Hold a 28 mm brushless motor, 42 g, off the side plate of a small gearbox, so that its pinion meets a gear lying between motor and plate. The datum is the motor's axis and front face. The face has a 6.98 mm boss, 1.5 mm high, and two M3 holes 19 mm apart, on a line square to the one joining the axes of motor and gear. The plate is 1.5 mm thick and its near side is 8 mm in front of the face. It has three reamed 3.5 mm holes: 3 mm beyond the motor's axis, seen from the gear, and 17 mm to either side, and 18 mm straight beyond it. The gear's axis is 22 mm away; it is 39.1 mm across its tips, and its teeth start 2.5 mm from the motor's face. The motor gives up to 0.1 N m, which puts 36 N on the pinion. Five a year.

Centre distance decides how the gears run, so the motor's seat and the feet must be true to each other. I mill the mount from 7075 plate. The side that the motor's face bears on is milled flat first. The plate then lies on it, legs upward, while I cut the bore, the feet and all three spigots in one set-up.

A 2 mm web carries the motor. It leaves 0.5 mm to the gear's teeth, so it cannot be much thicker. Its 7 mm bore takes the motor's boss, and 3.2 mm holes pass the M3 screws. Three 6 mm legs, 8 mm high, stand on the far side from the gear; the nearest pass its tips by over 7 mm.

Each leg ends in a 3.48 mm spigot that finds its reamed hole, so the screws only clamp. The spigots are 1.3 mm high, less than the plate's 1.5, so a washer outside presses on the plate and not on the spigot. M2 screws enter the legs from there. Fillets of 2 mm join the arms to the 25 mm hub.

The part in FreeCAD (millimetres):

```python
"""Motor mount. A bridge over the gear: z = 0 is the motor's face, x points away from the gear, and the legs stand on the side plate"""

import math
import FreeCAD as App
import Part
from FreeCAD import Vector

M3_CLEAR = 3.2
PILOT_PLAY = 0.02  # of a journal or spigot that slips into its seat
MOTOR_Y = 2
MOTOR_HOLES = 19
MOUNT_PLATE, MOUNT_HUB, MOUNT_BORE, MOUNT_LEG = 2, 25, 7, 6
MOUNT_SEAT = 3.5
MOUNT_SPIGOT = 1.3
MOUNT_LEGS = [(3, 17), (3, -17), (18, 0)]  # from the motor's axis
INSIDE = 10  # the side plate's near side, from the gearbox's middle; MOTOR_Y is the motor's face from there


def arm(x, y):
    """A round-ended arm of the web, from the motor's axis to a leg"""
    length, r = math.hypot(x, y), MOUNT_LEG / 2
    outline = Part.Wire([
        Part.makeLine(Vector(0, -r, 0), Vector(length, -r, 0)),
        Part.Arc(Vector(length, -r, 0), Vector(length + r, 0, 0), Vector(length, r, 0)).toShape(),
        Part.makeLine(Vector(length, r, 0), Vector(0, r, 0)),
        Part.makeLine(Vector(0, r, 0), Vector(0, -r, 0)),
    ])
    solid = Part.Face(outline).extrude(Vector(0, 0, MOUNT_PLATE))
    return solid.rotated(Vector(0, 0, 0), Vector(0, 0, 1), math.degrees(math.atan2(y, x)))


web = Part.makeCylinder(MOUNT_HUB / 2, MOUNT_PLATE)
web = web.multiFuse([arm(x, y) for x, y in MOUNT_LEGS]).removeSplitter()
corners = [e for e in web.Edges
           if abs(math.hypot(e.CenterOfMass.x, e.CenterOfMass.y) - MOUNT_HUB / 2) < 0.01]
web = web.makeFillet(2, corners)
web = web.cut(Part.makeCylinder(MOUNT_BORE / 2, MOUNT_PLATE))
for y in (MOTOR_HOLES / 2, -MOTOR_HOLES / 2):
    web = web.cut(Part.makeCylinder(M3_CLEAR / 2, MOUNT_PLATE, Vector(0, y, 0)))

mount = web
leg_top = INSIDE - MOTOR_Y
for x, y in MOUNT_LEGS:
    leg = Part.makeCylinder(MOUNT_LEG / 2, leg_top - MOUNT_PLATE, Vector(x, y, MOUNT_PLATE))
    spigot = Part.makeCylinder((MOUNT_SEAT - PILOT_PLAY) / 2, MOUNT_SPIGOT, Vector(x, y, leg_top))
    mount = mount.fuse(leg).fuse(spigot)
    mount = mount.cut(Part.makeCylinder(1, leg_top + MOUNT_SPIGOT, Vector(x, y, 0)))

result = mount
Part.show(result)
```
